- Tells two inductive switches when a lift reaches either end of its stroke.
- It moves with a horizontal lift plate. Datum: the plate's underside with the lift fully up; z is up, and y 0 is the plane of the switches' faces.
- The switches are M12, 4 mm range, and look toward -y. Their axes are at x 0, z -120 and z -200. The working gap is 2 mm.
- Stroke: 80 mm down from the datum, plus 3 mm overrun.
- Each switch should change over when the target's lower edge is 2.5 mm above its axis.
- The plate has two M5 threads at x ±9, y -28.
- Below, a fixed bed lies at z -230.
- No load but its own weight. 100 a year.

One edge can serve both switches, because they stand 80 mm apart and so does the stroke. With the lift up, the edge must be 2.5 mm above the axis at z -120, so the flag hangs 117.5 mm down. With the lift down it stands the same 2.5 mm above the lower axis. Even after the overrun it stays about 29 mm over the bed.

Inductive switches have their full range on mild steel, so it is S235, 3 mm thick and zinc plated. It is 34 mm wide against a 12 mm switch, so sideways error doesn't weaken the signal.

It is laser-cut and folded once. The upright's face is 2 mm from the switches, and the 36 mm foot points away from them, which puts both screws where a driver reaches them from below. The 5.5 mm holes leave a little room to set the gap.

CAD program (CadQuery, mm):

```python
"""Limit flag. Hangs under the lift plate; its end passes the two proximity switches.

Here y 0 is the upright's face, 2 mm short of the switches' faces, so the brief's y -28 is y -26.
"""

import cadquery as cq

STROKE = 80
LIMIT_LOW_Z = 164
FLAG_T = 3
SWITCH_LEAD = 2.5  # a limit switch changes over when the flag's end is this far above its axis
LIFT_PLATE_T = 18
RING_H = 44
RING_STEP = 6
TOP_T = 6
LOAD_FACE_Z = 466
SEAT_T = 18
LOAD_PAD = (70, 170, 10)
CLEAR = {3: 3.4, 4: 4.5, 5: 5.5, 6: 6.6, 8: 9, 10: 11, 12: 13.5}
TOP_Z = LOAD_FACE_Z - LOAD_PAD[2] - TOP_T
SEAT_Z = TOP_Z - SEAT_T
RING_Z = SEAT_Z - RING_H - RING_STEP
LIFT_Z = RING_Z - LIFT_PLATE_T
FLAG_L = LIFT_Z - STROKE - LIMIT_LOW_Z - SWITCH_LEAD
FLAG_HOLES = [(-9, -26), (9, -26)]

flag = (
    cq.Workplane("YZ")
    .moveTo(0, -FLAG_L)
    .lineTo(0, -2 * FLAG_T)
    .tangentArcPoint((-2 * FLAG_T, 0), relative=False)
    .lineTo(-36, 0)
    .lineTo(-36, -FLAG_T)
    .lineTo(-2 * FLAG_T, -FLAG_T)
    .tangentArcPoint((-FLAG_T, -2 * FLAG_T), relative=False)
    .lineTo(-FLAG_T, -FLAG_L)
    .close()
    .extrude(17, both=True)
    .copyWorkplane(cq.Workplane("XY"))
    .pushPoints(FLAG_HOLES)
    .hole(CLEAR[5])
)

result = flag
```
